The front shell of a calf brace pushes on the shin at every step, and a bar in it bears on the tendon below the kneecap. The leg needs a lining there.

- Heights are from the floor, x rearward from the leg's axis. At the front the shell runs from 372 to 464 mm.
- The gap between leg and shell is 3.8 mm low down and grows to 4.6 mm at the top. That is to the shell's carbon plies. They are lined with 0.8 mm of printed plastic, which has a window for the pad: from 380 to 457 mm height, ahead of x = -22, with 10 mm corners. Round the window the gap is 0.8 mm less.
- The tendon bar bulges inward by 8 mm at 449 mm height and fades out within a few centimetres. A shallower bulge, 5 mm, lies on the inner side at 438 mm.
- The rear shell's front edges stand at about x = -2 and slide under the front shell; keep clear of them. The rear shell's own lining runs past them as a tongue, to about x = -9. The front shell can shut 4° past its drawn place, which brings its lower end 7 mm back.
- Load: 1,000 N on the shin, centred at 390 mm, and 400 N down on the bar.
- Yearly need: 300, each to its own leg model.

The surface curves both ways over the bar, and a flat sheet would wrinkle there. Felt stretches when it is steamed, so I form it over the leg model and trim it afterwards. The model is there anyway, so the pad needs no tool of its own.

It is 4 mm thick, which fills the gap to the plies: slightly pressed low down, with about 0.2 mm to spare at the top of the window after a film of glue. Its border, 6 mm wide, lies on the printed liner and is pressed harder, by 1.1 mm at the hem and 0.3 mm at the top. The program draws the border at full thickness, 0.7 mm into the liner; the felt gives way there. It keeps one thickness over both bulges, so the bar's shape reaches the tendon.

The pad runs from 374 to 463 mm, just inside the shell's edges, and covers hem, shin and bar in one piece with no seam under load. The shin's 1,000 N doesn't spread evenly over that height, as it is centred only 16 mm above the pad's lower edge. If the pressure falls off steadily upward, it reaches 48 mm up; over a width of about 115 mm that is 0.18 MPa on average and 0.36 MPa at the edge, where the skin must be watched. Its sides end on a straight line at x = -16, about 14 mm ahead of the rear shell's edges and 7 mm ahead of the rear lining's tongue. With the front shell fully shut, pad and tongue just meet, so the pad can't run further back.

CAD program (CadQuery, mm):

```python
"""Front pad. Stretched over the leg model, so that it lies on the tendon bar and the brim above it."""

import math
import cadquery as cq

LINER = 0.8  # the printed shell, next to the leg; the rest of each wall is plies
FILM = 0.1  # glue under the linings, resin round what is buried
BOND = FILM + LINER  # from the shin's model to the face that the plies are laid on
TENDON_Z = 449  # the bar that bears on the tendon below the kneecap
CUFF_GAP = 0.8  # where the front shell overlaps the rear one
LAP_RUN = 60  # the front shell's sides run on straight, as if the calf were so much deeper
CUFF = [(304, -66, 66, 15, 57.5, 3, 2.1, 1.8), (340, -68, 67.5, 16, 59.5, 3.3, 2.1, 1.8), (370, -69.2, 66.5, 17, 60, 5.7, 2.1, 1.8), (388, -67.7, 66, 17, 60.3, 7.8, 2.2, 1.8),
        (402, -66.4, 72, 17, 60.5, 5.5, 2.4, 1.8), (421, -64.8, 65.5, 17, 60.5, 5, 2.4, 1.8), (436, -65, 61.5, 17, 60.5, 3, 2.3, 1.8), (TENDON_Z, -64, 60, 17, 60.5, 2.4, 2.3, 1.8),
        (463, -71, 58, 17, 60.5, 2.8, 2.9, 2.1), (475, -73, 58, 17, 60.5, 3.3, 3.3, 2.8), (500, -75, 58, 17, 60.5, 3.3, 3.3, 2.8)]
DENTS = [(-67, 0, TENDON_Z, 8, 12, 26), (-38, 50, 438, 5, 14, 20)]
FRONT_PAD_T = 4
FRONT_PAD_FACE = BOND - FILM - FRONT_PAD_T  # from the shin's model, which lies 2.9 to 3.7 outside the leg here
FRONT_PAD_Z, FRONT_PAD_END = (374, 463), -16  # from hem to brim, over the tendon bar; x of its sides' edges


def between(rows, at):
    """The row at `at`, on curves that pass through the given rows and never overshoot them."""
    k = min(max(sum(r[0] <= at for r in rows), 1), len(rows) - 1)
    a, b, c, d = rows[max(k - 2, 0)], rows[k - 1], rows[k], rows[min(k + 1, len(rows) - 1)]
    step = c[0] - b[0]
    t = min(max((at - b[0]) / step, 0), 1)

    def value(i):
        rate = (c[i] - b[i]) / step
        near = [rate if p is q else (q[i] - p[i]) / (q[0] - p[0]) for p, q in ((a, b), (c, d))]
        m0, m1 = (2 * rate * r / (rate + r) if rate * r > 0 else 0 for r in near)
        return b[i] + step * t * (m0 + t * (3 * rate - 2 * m0 - m1) + t * t * (m0 + m1 - 2 * rate))
    return [value(i) for i in range(1, len(b))]


def girth(x, z, depth, widest, half, n_back, n_front, back=0, side=0, dents=(), hub=16, start=0, count=64):
    """Points round the leg, in the level plane at z, forward from x. back and side add the wall.
    They lie on rays from a point `hub` ahead of the back, and begin `start` of a turn from the front."""
    def outside(ahead, y):
        reach, n = (widest + back, n_back) if ahead < widest else (depth - widest + side, n_front)
        size = (abs((ahead - widest) / reach) ** n + abs(y / (half + side)) ** n) ** (1 / n)
        leg = math.hypot(ahead - widest, y) * (1 - 1 / size)
        return leg + sum(deep * math.exp(-((z - cz) / high) ** 2 - (math.hypot(x - ahead - cx, y - cy) / wide) ** 4) for cx, cy, cz, deep, high, wide in dents)

    points = []
    for k in range(count):
        turn, near, far = 2 * math.pi * (start + (k + 0.5) / count), 0, 300
        while far - near > 0.001:
            r = (near + far) / 2
            point = hub + r * math.cos(turn), r * math.sin(turn)
            near, far = (r, far) if outside(*point) < 0 else (near, r)
        points.append(cq.Vector(x - point[0], point[1], z))
    return points


def lifted(rows, lift):
    """Rows of points, each moved square off their surface by the lift; the first and last stay in their planes."""
    moved = []
    for k, row in enumerate(rows):
        plane = (row[len(row) // 3] - row[0]).cross(row[2 * len(row) // 3] - row[0])
        ways = [a - b for a, b in zip(rows[k - 1], rows[k + 1])] if 0 < k < len(rows) - 1 else [plane] * len(row)
        normals = [(row[(i + 1) % len(row)] - row[i - 1]).cross(way * math.copysign(1, way.dot(plane))).normalized() for i, way in enumerate(ways)]
        moved.append([point + normal * lift for point, normal in zip(row, normals)])
    return moved


def ring(points):
    return cq.Wire.assembleEdges([cq.Edge.makeSpline(points, periodic=True, parameters=list(range(len(points) + 1)))])


def through(rows):
    return cq.Solid.makeLoft([ring(row) for row in rows])


def calf(z, deeper=0):
    front, back, widest, half, *_ = between(CUFF, z)
    return back + deeper, z, back + deeper - front, back + deeper - widest, half, 2, 2.1


def shin_rows(lift):
    """The shin's model lies outside the rear cuff."""
    levels = [(z, between(CUFF, z)[5]) for z in range(350, CUFF[-1][0] + 1, 5)]
    rows = [girth(*calf(z, LAP_RUN), under + CUFF_GAP, under + CUFF_GAP, dents=DENTS, hub=2 * LAP_RUN + 10, start=0.5) for z, under in levels]
    return lifted(rows, lift)


pad = (
    cq.Workplane("XY", origin=(FRONT_PAD_END - 100, 0, FRONT_PAD_Z[0]))
    .box(100, 180, FRONT_PAD_Z[1] - FRONT_PAD_Z[0], centered=(False, True, False))
    .intersect(cq.Workplane(obj=through(shin_rows(BOND - FILM))))
    .cut(cq.Workplane(obj=through(shin_rows(FRONT_PAD_FACE))))
)

result = pad
```
